We need the left forearm of a 0.84 m humanoid that has no hands. It is a light, blunt limb for gestures and for catching a fall, and three are made a year.

The elbow axis is the datum. A metal fork hangs from it and ends in a flat back 32 mm below, 53 mm wide across the arm and 28 mm fore and aft. The back is 2 mm thick, with a 10.3 mm hole in its middle. Round that are four clearance holes for M2.5 screws, 10.2 mm to each side and 4.2 mm ahead and behind. Their heads lie inside the fork.

The motion data put the limb's tip 195 mm below the elbow axis and 110 mm ahead of it. The elbow drive gives 4.8 N m at most, and its servo also has to lift the limb, so mass matters.

Low mass at the end of an arm calls for a hollow piece, and sintered PA12 gives one without a seam. It lies on its side in the powder, so that the layers run along the limb.

From the fork's back the blade leans 34° forward and runs 196 mm, which puts the tip where it is asked for. It is 38 mm wide and 18 mm thick, with 4 mm walls and a solid round end, and is turned 33° about its length. Even if the full 4.8 N m reached the start of the blade across its thin side, the stress would be 4800/1774 = 2.7 MPa.

Facets widen the blade to meet the fork. The first 11 mm there stay solid for four M2.5 inserts. An 8 mm hole along the blade's axis lets the loose powder out and opens under the fork's own hole.

The part in build123d (millimetres):

```python
"""Left forearm."""

import math
from functools import cache
from build123d import *

FOREARM, FOREARM_BEND, FOREARM_TWIST = 196, 34, 33
INSERT_LENGTH = {2.5: 5, 3: 6, 4: 8}
HORN_FACE = 24.5
HORN_CIRCLE = 22
SHEET = 2
FORK_W, FORK_L = 28, 32
PADDLE_W, PADDLE_T, PADDLE_FROM = 38, 18, 82
POWDER_D, POWDER_L = 8, 18  # way out of the hollow forearm
ADD = Mode.ADD
CUT = Mode.SUBTRACT
BOTH = (1, -1)


def across(axis, at):
    """The sketch plane square to an axis: (y, z) for "x", (x, z) for "y", (x, y) for "z"; or a given plane, offset."""
    if isinstance(axis, Plane):
        return axis.offset(at)
    return {"x": Plane.YZ.offset(at), "y": Plane.XZ.offset(-at), "z": Plane.XY.offset(at)}[axis]


def pull(sketch, axis, length, mode):
    extrude(sketch, length, dir=(0, 1, 0) if axis == "y" else across(axis, 0).z_dir, mode=mode)


def prism(axis, points, start, end, mode=ADD, radius=0):
    """A polygon with rounded corners, extruded along an axis."""
    with BuildSketch(across(axis, start)) as outline:
        Polygon(*points)
        if radius:
            fillet(outline.vertices(), radius)
    pull(outline.sketch, axis, end - start, mode)


def discs(axis, centres, diameter, start, end, mode=ADD):
    with BuildSketch(across(axis, start)) as outline:
        with Locations(*centres):
            Circle(diameter / 2)
    pull(outline.sketch, axis, end - start, mode)


def oblong(u0, u1, v0, v1):
    return [(u0, v0), (u1, v0), (u1, v1), (u0, v1)]


def turned(profile, places=(Plane.XY,), mode=ADD):
    """A profile of (radius, height), revolved about the normal of each place."""
    with BuildSketch(Plane.XZ) as outline:
        Polygon(*profile)
    solid = revolve(outline.sketch, Axis.Z, mode=Mode.PRIVATE)
    add([place.location * solid for place in places], mode=mode)


def pads(places, diameter, low, high, mode=ADD):
    turned(oblong(0, diameter / 2, low, high), places, mode)


def insert_holes(seats, size, grip):
    pads(seats, size + 1, -grip - INSERT_LENGTH[size] - 1.5, -grip + 0.1, CUT)


def seat(at, out, along=None):
    return Plane(at, x_dir=along, z_dir=out)


def within(frame, seats):
    return [Plane(frame.location * s.location) for s in seats]


def ring_of(diameter, angles):
    return [(diameter / 2 * math.cos(math.radians(a)), diameter / 2 * math.sin(math.radians(a))) for a in angles]


def horn_seats(servo, grip):
    return within(servo, [seat((x, y, HORN_FACE + grip), (0, 0, 1)) for x, y in ring_of(HORN_CIRCLE, (22.5, 157.5, 202.5, 337.5))])


FORK_HORN = Plane.XY.offset(-FORK_L - HORN_FACE)
PADDLE = Plane(Pos(0, 0, -FORK_L) * Rot(180 - FOREARM_BEND, 0, 0) * Rot(0, 0, FOREARM_TWIST))


def forearm_root(wall, start):
    """The facets that lead from the fork's seat to the paddle."""
    x, y = HORN_FACE + SHEET - wall, FORK_W / 2 + 1 - wall
    u, v = PADDLE_W / 2 - wall, PADDLE_T / 2 - wall
    return [(a, b, -FORK_L - start) for a, b in oblong(-x, x, -y - start * 0.6, y - 4 - start * 0.7)] + \
           [PADDLE.from_local_coords((a, b, PADDLE_FROM)) for a, b in oblong(-u, u, -v, v)]


@cache
def make_left_forearm():
    flat = Plane(PADDLE.origin, x_dir=PADDLE.x_dir, z_dir=-PADDLE.y_dir)
    tip, holes = FOREARM - PADDLE_W / 2, [(12, 128), (-12, 128)]
    with BuildPart() as part:
        with BuildSketch(flat):
            Polygon(*oblong(-PADDLE_W / 2, PADDLE_W / 2, PADDLE_FROM, tip))
            with Locations((0, tip)):
                Circle(PADDLE_W / 2)
        extrude(amount=PADDLE_T / 2, both=True)
        fillet([e for f in part.faces().filter_by(flat) for e in f.edges() if flat.to_local_coords(e.center()).Y > PADDLE_FROM + 1], 2)
        ConvexPolyhedron(forearm_root(0, 0))
        ConvexPolyhedron(forearm_root(4, 11), mode=CUT)  # hollow
        prism(PADDLE, oblong(4 - PADDLE_W / 2, PADDLE_W / 2 - 4, 4 - PADDLE_T / 2, PADDLE_T / 2 - 4), PADDLE_FROM, tip, CUT)
        for band in (PADDLE_FROM + 42, PADDLE_FROM + 54):  # two fine grooves run across each edge
            for side in BOTH:
                prism(PADDLE, oblong(*sorted((side * (PADDLE_W / 2 - 0.6), side * PADDLE_W)), -PADDLE_T, PADDLE_T), band, band + 1, CUT)
        discs(flat, holes, 4, -PADDLE_T, PADDLE_T, CUT)
        pads([PADDLE], POWDER_D, -POWDER_D / 2, POWDER_L, CUT)  # the powder leaves here, along the paddle's axis
        insert_holes(horn_seats(FORK_HORN, SHEET), 2.5, SHEET)
    return part.part


result = make_left_forearm()
```
